Design the upright cross plate that joins the two halves of a pallet robot's lift carriage and backs the load. The robot is over its weight target, so every kilogram counts.

Widths from the centre line, heights from the floor with the forks down:
- Outer carriage plates: inner faces at ±240, up to 402.
- Inner plates, 15 thick, from ±119 to ±134. They pass through to the fork side between 90 and 130.
- A chain bracket on the front face, at 110 to 130, pulls up with 7.3 kN at each ±80.
- Threads: M5 at −160, 0 and 160, height 288; M4 at 0, heights 184 and 256; M18 × 1 at −187, height 140.
- The top may reach 540, or it blocks a lidar when raised.

People handle its edges. 200 a year.

A flat plate between the outer plates does the job: S355, 8 mm, laser-cut, 480 wide and from 90 to 500 high. The part above 402 backs the load.

The chains aren't what sets it. Taken as a beam between the outer plates, the lower band is 245 deep and sees about 16 MPa from the chains, even where the slots cut into it. The 8 mm gives the threads enough length to be tapped straight into the plate: it is still 1.6 diameters for the M5.

The plate weighs 10.4 kg; 12 mm with a window of 400 × 130 would make it 13.5. The push of the load is what limits the window: the drive wheel's peak push is 250 N m on a radius of 115 mm, or 2.2 kN, and a load may take it all in the middle of the top strip. Over a window of 400 × 130 that strip would be 35 high and see 582 MPa at 8 mm; S355 yields at 355.

So the window is 340 × 85, from 335 to 420 high. Taken as a beam over the window's 340, the top strip is 80 high and sees 217 MPa. If one top corner takes the whole push, the 70 mm beside the window see 285 MPa at height 402.

The fork-side face stays where a 12 mm plate would have it, so the front face, y = 0 in the model, lies 4 mm nearer the forks. The designers of the chain bracket, the inner plates and whatever else is welded to that face are asked to let them reach 4 mm further.

Because the chains hardly load the upper part, it can have this window, with rounded corners, which saves 1.8 kg. Two slots in the lower edge, 16.2 wide and 40 high, let the inner plates through. Rolled plate of 15 mm may come up to 1 mm thicker, and then it wouldn't enter a slot of 15.2; at 16.2 the thickest still has 0.2 mm to spare for welding. Round thinner plate the welds bridge the gap.

The top corners have a radius of 40, and the edges that a hand meets are broken by 0.4 mm before painting.

The model, in CadQuery:

```python
"""Apron."""

import cadquery as cq

SIDES = (1, -1)
WELD_GAP = 0.2
FORK_W = 180
FORK_TOP = 90
FORK_X = 195
FORK_T = 6
FORK_R = 8
APRON_T, APRON_TOP, APRON_SLOT = 8, 500, 40
CARRIAGE_X = 240
RIB_X = FORK_X - FORK_W / 2 + FORK_T + FORK_R
RIB_T = 15
RIB_OVER = 1  # rolled plate may come this much thicker
TIE_X = (CARRIAGE_X + RIB_X + RIB_T) / 2
FLAP_SCREWS, PALLET_SWITCH, JUNCTION_Z, JUNCTION_SCREWS = [(x, 288) for x in (-160, 0, 160)], (-TIE_X, 140), 220, 72

window = (
    cq.Workplane("XZ")
    .moveTo(0, 377.5)  # the strip above it takes the load's push
    .rect(340, 85)
    .extrude(-APRON_T)
    .edges("|Y")
    .fillet(30)
)

plate = (
    cq.Workplane("XZ")
    .moveTo(0, (FORK_TOP + APRON_TOP) / 2)
    .rect(2 * CARRIAGE_X, APRON_TOP - FORK_TOP)
    .extrude(-APRON_T)
    .edges("|Y and >Z")
    .fillet(40)
    .pushPoints([(s * (RIB_X + RIB_T / 2), FORK_TOP) for s in SIDES])
    .rect(RIB_T + RIB_OVER + WELD_GAP, 2 * APRON_SLOT)
    .cutBlind(-APRON_T)
    .cut(window)
    .pushPoints(FLAP_SCREWS)
    .circle(5 / 2)
    .cutBlind(-APRON_T)
    .pushPoints([(0, JUNCTION_Z + s * JUNCTION_SCREWS / 2) for s in SIDES])
    .circle(4 / 2)
    .cutBlind(-APRON_T)
    .pushPoints([PALLET_SWITCH])
    .circle(18 / 2)
    .cutBlind(-APRON_T)
)

result = plate
```
